Design the holder for one hobby servo in a walking robot's hip. Take the servo's shaft as origin and the underside of its ears as z = 0. The case is 40.7 x 19.7 mm, centred at x = 10, and reaches 26.6 mm down; its ears have 4.5 mm holes at x = 10 ± 24, y = ±5. A mating holder, turned a quarter turn, joins it at the plane y = 13.5 with four M3 screws on a 13 mm square centred at x = 3, z = -6. The mating holder has their nuts; their button heads, 1.65 mm high, lie on this holder's side, next to the case. In half of the places the holder also carries a pressed-in pivot pin on the shaft's line, with a seat of 3.54 mm h7 and a 5 x 2.3 mm head that lies under the servo. A bearing begins at z = -32.6 and pushes the pin sideways with up to 25 N at z = -35. In the same places a 2.8 mm cable is tied to the holder. The robot has six, so 1,800 are needed a year, for use indoors.

Three faces are needed: under the ears, against the mating holder, and below the case. Folding them from one blank of 1.9 mm aluminium 5052 takes three bends and no welding, and needs no die for 1,800 a year.

- **Web.** It is 61 mm long and ends flush with the joint plane. A tongue rises between the ear tabs to z = 11, because the upper M3 screws at z = 0.5 lie above the tabs' bends. The screws' heads keep 0.1 mm from the case.
- **Ear tabs.** They are tapped M4, since there is no room to hold nuts beside the case. Relief slots 2 mm wide end the tabs' bends cleanly.
- **Foot.** Its upper face lies at z = -29.5, so the pin's head has 0.6 mm under the servo and can't climb out, while 1.2 mm remains to the bearing. The 18 mm wide strip sees 25 x 9 / (18 x 1.9² / 6) = 21 MPa. Its hole is reamed to 3.5 H7 after bending, when its place is final.

The cable's tie goes through one of two 12 x 3.4 mm slots.

The part in FreeCAD (millimetres):

```python
"""Left bracket."""

import FreeCAD as App
import Part
from FreeCAD import Vector

COXA = 27
SWING_Z, LIFT_Z = 72, 63  # heights in the robot, of a pair's upright servo at its ears' seat and of its level servo's shaft
LIFT_SEAT = 3  # from the upright servo's shaft to the seat of the level servo's ears
SERVO_L = 40.7
SERVO_MID = 10
EAR_HOLES = [(SERVO_MID + i * 24, j * 5) for i in (-1, 1) for j in (-1, 1)]
M3_CLEAR = 3.4
PIN_HOLE, PIN_MOUTH = 3.5, 4.1  # reamed H7 and countersunk, for the pivot pins
SHEET = 1.9
NOTCH_PLAY = 0.25
BEND_R = SHEET
WEB_IN = COXA / 2 - SHEET
BRACKET_L, TAB_END, TONGUE_TOP, WEB_BOTTOM, RELIEF = 61, 9.5, 11, -26, 2
FOOT_W = 18
BOLT_SQUARE, WEB_HOLE_D = 13, 7
BOLT_MID = ((SWING_Z - LIFT_Z - LIFT_SEAT) / 2, -(SWING_Z - LIFT_Z + LIFT_SEAT) / 2)
BOLTS = [(BOLT_MID[0] + i * BOLT_SQUARE / 2, BOLT_MID[1] + j * BOLT_SQUARE / 2) for i in (-1, 1) for j in (-1, 1)]
WEB_SLOT, WEB_SLOT_AT = (12, 3.4), (25, -15.5)
FOOT_DROP = 29.5  # ear seat to the inside of the bracket's foot, which stays 1.2 above the bearing
TAB_IN = SERVO_L / 2 + NOTCH_PLAY  # from the servo's middle to a tab
BEND_Y = WEB_IN - BEND_R  # where the tabs and the foot become flat
TAB_BEND_Z, FOOT_BEND_Z = -SHEET - BEND_R, -FOOT_DROP + BEND_R


def web_hole(x, z, d):
    """A round hole's tool through the web."""
    return Part.makeCylinder(d / 2, SHEET, Vector(x, WEB_IN, z), Vector(0, 1, 0))


def web_slot(x, z, length, width):
    """An upright slot's tool through the web."""
    r = width / 2
    low, high = z - length / 2 + r, z + length / 2 - r
    a, b = Vector(x - r, WEB_IN, low), Vector(x + r, WEB_IN, low)
    c, d = Vector(x + r, WEB_IN, high), Vector(x - r, WEB_IN, high)
    wire = Part.Wire([
        Part.Arc(a, Vector(x, WEB_IN, low - r), b).toShape(),
        Part.LineSegment(b, c).toShape(),
        Part.Arc(c, Vector(x, WEB_IN, high + r), d).toShape(),
        Part.LineSegment(d, a).toShape(),
    ])
    return Part.Face(wire).extrude(Vector(0, SHEET, 0))


def bracket_web():
    """The web where it stands: x along the servo, z up its shaft."""
    web = Part.makeBox(BRACKET_L, SHEET, TAB_BEND_Z - WEB_BOTTOM,
                       Vector(SERVO_MID - BRACKET_L / 2, WEB_IN, WEB_BOTTOM))
    tongue = Part.makeBox(2 * (TAB_IN - RELIEF), SHEET, TONGUE_TOP - WEB_BOTTOM,
                          Vector(SERVO_MID - TAB_IN + RELIEF, WEB_IN, WEB_BOTTOM))
    web = web.fuse(tongue).removeSplitter()
    corners = [e for e in web.Edges if abs(e.Length - SHEET) < 1e-4
               and min(abs(e.CenterOfMass.z - z) for z in (WEB_BOTTOM, TONGUE_TOP)) < 1e-4]
    web = web.makeFillet(2, corners)
    web = web.fuse(Part.makeBox(FOOT_W, SHEET, WEB_BOTTOM - FOOT_BEND_Z,
                                Vector(-FOOT_W / 2, WEB_IN, FOOT_BEND_Z))).removeSplitter()
    holes = [web_slot(SERVO_MID + i * (TAB_IN - RELIEF / 2), TAB_BEND_Z, 2 * RELIEF, RELIEF) for i in (-1, 1)]
    holes += [web_slot(SERVO_MID + i * WEB_SLOT_AT[0], WEB_SLOT_AT[1], *WEB_SLOT) for i in (-1, 1)]
    holes.append(web_hole(*BOLT_MID, WEB_HOLE_D))
    return web.cut(holes)


bolt_d = M3_CLEAR

web, tab_w = bracket_web(), BRACKET_L / 2 - TAB_IN
tabs = [SERVO_MID + i * (TAB_IN + tab_w / 2) for i in (-1, 1)]
web = web.cut([web_hole(x, z, bolt_d) for x, z in BOLTS])

pieces = []
bend_out = BEND_R + SHEET
for x, width, z, low in [*[(x, tab_w, TAB_BEND_Z, TAB_BEND_Z) for x in tabs],
                         (0, FOOT_W, FOOT_BEND_Z, FOOT_BEND_Z - bend_out)]:
    # the bends
    start = Vector(x - width / 2, BEND_Y, z)
    bend = Part.makeCylinder(bend_out, width, start, Vector(1, 0, 0))
    bend = bend.cut(Part.makeCylinder(BEND_R, width, start, Vector(1, 0, 0)))
    pieces.append(bend.common(Part.makeBox(width, bend_out, bend_out, Vector(x - width / 2, BEND_Y, low))))

ear_holes = [Part.makeCylinder(4 / 2, SHEET, Vector(x, y, -SHEET)) for x, y in EAR_HOLES]  # M4, for the standard servo's ears
for x in tabs:
    flat = Part.makeBox(tab_w, BEND_Y + TAB_END, SHEET, Vector(x - tab_w / 2, -TAB_END, -SHEET))
    corners = [e for e in flat.Edges
               if abs(e.Length - SHEET) < 1e-4 and abs(e.CenterOfMass.y + TAB_END) < 1e-4]
    pieces.append(flat.makeFillet(1, corners).cut(ear_holes))

foot_r = FOOT_W / 2
a, b = Vector(-foot_r, BEND_Y, -FOOT_DROP), Vector(-foot_r, 0, -FOOT_DROP)
c, d = Vector(foot_r, 0, -FOOT_DROP), Vector(foot_r, BEND_Y, -FOOT_DROP)
outline = Part.Wire([
    Part.LineSegment(a, b).toShape(),
    Part.Arc(b, Vector(0, -foot_r, -FOOT_DROP), c).toShape(),
    Part.LineSegment(c, d).toShape(),
    Part.LineSegment(d, a).toShape(),
])
foot = Part.Face(outline).extrude(Vector(0, 0, -SHEET))
# the upright bracket of a pair takes the pivot pin here
foot = foot.cut(Part.makeCylinder(PIN_HOLE / 2, SHEET, Vector(0, 0, -FOOT_DROP - SHEET)))
foot = foot.cut(Part.makeCone(0, PIN_MOUTH / 2, PIN_MOUTH / 2, Vector(0, 0, -FOOT_DROP - PIN_MOUTH / 2)))
pieces.append(foot)

result = web.multiFuse(pieces).removeSplitter()
Part.show(result)
```
